Four hand-folded arms on a small drone must click at both ends of their swing, about 110° apart, and hold there against 10 N·mm of motor reaction. The part wanted rides in the top of an arm's hinge ring, turns with the arm and slides along the hinge. It surrounds a fixed post up to 6.4 mm thick and sits in a round well of 8.9 mm, with two opposite slots 2.2 mm wide that run out through the ring at 6.3 mm radius. These widths are taken 1.65 mm below the ring's top; well and slots narrow toward their floor, 4.75 mm below the top, by 1° a side in the front arms and 7° in the rear arms. A coil spring of 7.9 mm outside diameter pushes it up against a plain ABS roof, with 14.7 N at rest and 17 N when pressed down by 0.5 mm. The roof can be grooved to suit. The roof lies 0.2 mm above the ring's top, and the part's underside works 1.05 mm below that top; at assembly the free spring holds it 2.8 mm higher, and it must already be unable to turn. 400,000 a year.

It rubs on ABS under 17 N at every fold, so acetal is the choice: slippery, hard-wearing and mouldable in one straight pull.

The body is a flat ring, 8.7 mm outside, 6.7 inside and 1.1 thick, which clears both post and well. Two ridges 0.65 mm high enter the roof's grooves by 0.5 mm, so only their flanks touch. With flanks 40° from upright at a mean radius of 4.2 mm, the holding torque is 17 × 4.2 / tan 40° = 85 N·mm before friction. That is eight times the motor's reaction, yet a hand on the arm overcomes it easily.

Two lugs, 2 mm wide, take the torque into the slots. Each has a leg 3 mm long that passes outside the spring. With the spring free, the legs still stand more than 1 mm deep in the slots, so the part can't be trapped turned. They taper 7° a side, as the rear arms' slots do, where straight legs would jam; the taper also helps them find their way in.

The part in FreeCAD (millimetres):

```python
"""Detent cam."""

import math

import FreeCAD as App
import Part
from FreeCAD import Vector

GAP = 0.1
REAR_TAPER = 7
# detent
CAM_OUTER, CAM_INNER, CAM_T = 8.7, 6.7, 1.1
CAM_LUG, CAM_REACH, CAM_LEG = 2, 5.9, 3
CAM_RIDGE, CAM_RIDGE_W, CAM_RIDGE_H, CAM_FLANK = (3.35, 5), 1.6, 0.65, 40
SPRING_OUTER = 7.9


def slope(angle):
    return math.tan(math.radians(angle))


def outline(x0, x1, y0, y1, z):
    return Part.makePolygon([Vector(x0, y0, z), Vector(x1, y0, z), Vector(x1, y1, z), Vector(x0, y1, z), Vector(x0, y0, z)])


def block(x0, x1, y0, y1, z0, z1, draft):
    """The outline at z0, extruded to z1 and narrowing on the way."""
    by = abs(z1 - z0) * slope(draft)
    return Part.makeLoft([outline(x0, x1, y0, y1, z0), outline(x0 + by, x1 - by, y0 + by, y1 - by, z1)], True, True)


def pair(*shapes):
    """The shapes, and their mirror images across the XZ plane."""
    return [*shapes, *(s.mirror(Vector(0, 0, 0), Vector(0, 1, 0)) for s in shapes)]


def make_cam():
    """The detent: the spring lifts its ridges into the roof's grooves. Its legs straddle the spring and are in the ring's slots while the spring is still free."""
    r, x = CAM_OUTER / 2, CAM_LUG / 2
    y = math.sqrt(r**2 - x**2)
    profile = Part.Wire([
        Part.Arc(Vector(x, -y, 0), Vector(r, 0, 0), Vector(x, y, 0)).toShape(),
        Part.LineSegment(Vector(x, y, 0), Vector(x, CAM_REACH, 0)).toShape(),
        Part.LineSegment(Vector(x, CAM_REACH, 0), Vector(-x, CAM_REACH, 0)).toShape(),
        Part.LineSegment(Vector(-x, CAM_REACH, 0), Vector(-x, y, 0)).toShape(),
        Part.Arc(Vector(-x, y, 0), Vector(-r, 0, 0), Vector(-x, -y, 0)).toShape(),
        Part.LineSegment(Vector(-x, -y, 0), Vector(-x, -CAM_REACH, 0)).toShape(),
        Part.LineSegment(Vector(-x, -CAM_REACH, 0), Vector(x, -CAM_REACH, 0)).toShape(),
        Part.LineSegment(Vector(x, -CAM_REACH, 0), Vector(x, -y, 0)).toShape(),
    ])
    ring = Part.Face(profile).extrude(Vector(0, 0, CAM_T))
    ring = ring.cut(Part.makeCylinder(CAM_INNER / 2, CAM_T + 2, Vector(0, 0, -1)))
    ridge = block(-CAM_RIDGE_W / 2, CAM_RIDGE_W / 2, *CAM_RIDGE, CAM_T, CAM_T + CAM_RIDGE_H, CAM_FLANK)
    leg = block(-CAM_LUG / 2, CAM_LUG / 2, SPRING_OUTER / 2 + GAP, CAM_REACH, 0, -CAM_LEG, REAR_TAPER)
    return ring.multiFuse(pair(ridge, leg))


result = make_cam()
Part.show(result)
```
